Needed: the outer support for a wheel axle on a tracked chassis, one part for two places. Datum: the middle wheel's mid-plane, distances outboard.
- Place one: a steel rail, a tube with 3 mm walls, from 21 to 41 mm, with a 32 mm hole through it.
- Place two: a 22 mm square steel bar from 23 to 45 mm, whose end is hollowed to a 32 mm circle.
- Axle journal: 25.97 mm across, from 7 to 55 mm. It does not turn, but slides through endwise when fitted.
- The bore must line up with a 20 mm bore in a second support, from -55 to -7 mm.
- Wheel parts turn at 14 mm and at 51 mm.
- Load: with 2,100 N on a wheel at 62 mm, 3,000 N reaches this support.
- Wet and muddy. 3,000 pieces a year.

Both places are steel, so the bush is S355 and is welded in. It is 31.9 mm outside, which drops into a 32 mm hole. A length of 28 mm, from 20 to 48 mm, covers rail and bar alike and stays 6 mm and 3 mm clear of the turning parts.

Heat from the weld moves the bore. It is therefore bored to 26 mm afterwards, in line with the second support, and then has 0.03 mm of play on the journal. A bush welded in with a 26 mm bore would leave nothing to bore, so it is made with 25 mm, for 0.5 mm of metal a side. The chamfers in the bore are made 1 mm, of which boring leaves 0.5 mm. A separate sleeve would add a part and a fit.

The journal stands still, so wear is small: 3,000 N on 26 x 27 mm is 4.3 MPa, and grease keeps rust out. The wall is about 3 mm when bored and 3.45 mm when welded, close to the rail's 3 mm, which makes the weld there even. The solid bar draws more heat, so there the arc is held mainly on the bar. The two outer edges have 0.5 mm chamfers; those in the bore, also 0.5 mm once it is bored, lead the journal in.

The part in OpenSCAD (millimetres):

```openscad
// Axle bush. Welded into the rail or to the hollowed end of the square bar; it
// bears the axle's greased journal, wherever welding has left it along the axle.
// z = 0 is its inboard end, 20 mm from the middle wheel's mid-plane, and z runs
// outboard.

$fn = 96;

RAIL_HOLE = 32;
BUSH_D = RAIL_HOLE - 0.1;
BUSH_BORE = 26;  // when bored
BORING = 0.5;  // metal a side, to bore away in line after welding
BUSH_L = 28;
EDGE = 0.5;

module make_ring(bore, outside, width, bore_edge, outside_edge) {
    ri = bore / 2;
    ro = outside / 2;
    rotate_extrude()
        polygon([
            [ri + bore_edge, 0],
            [ro - outside_edge, 0],
            [ro, outside_edge],
            [ro, width - outside_edge],
            [ro - outside_edge, width],
            [ri + bore_edge, width],
            [ri, width - bore_edge],
            [ri, bore_edge]
        ]);
}

make_ring(BUSH_BORE - 2 * BORING, BUSH_D, BUSH_L,
          bore_edge = EDGE + BORING,  // boring leaves EDGE
          outside_edge = EDGE);
```
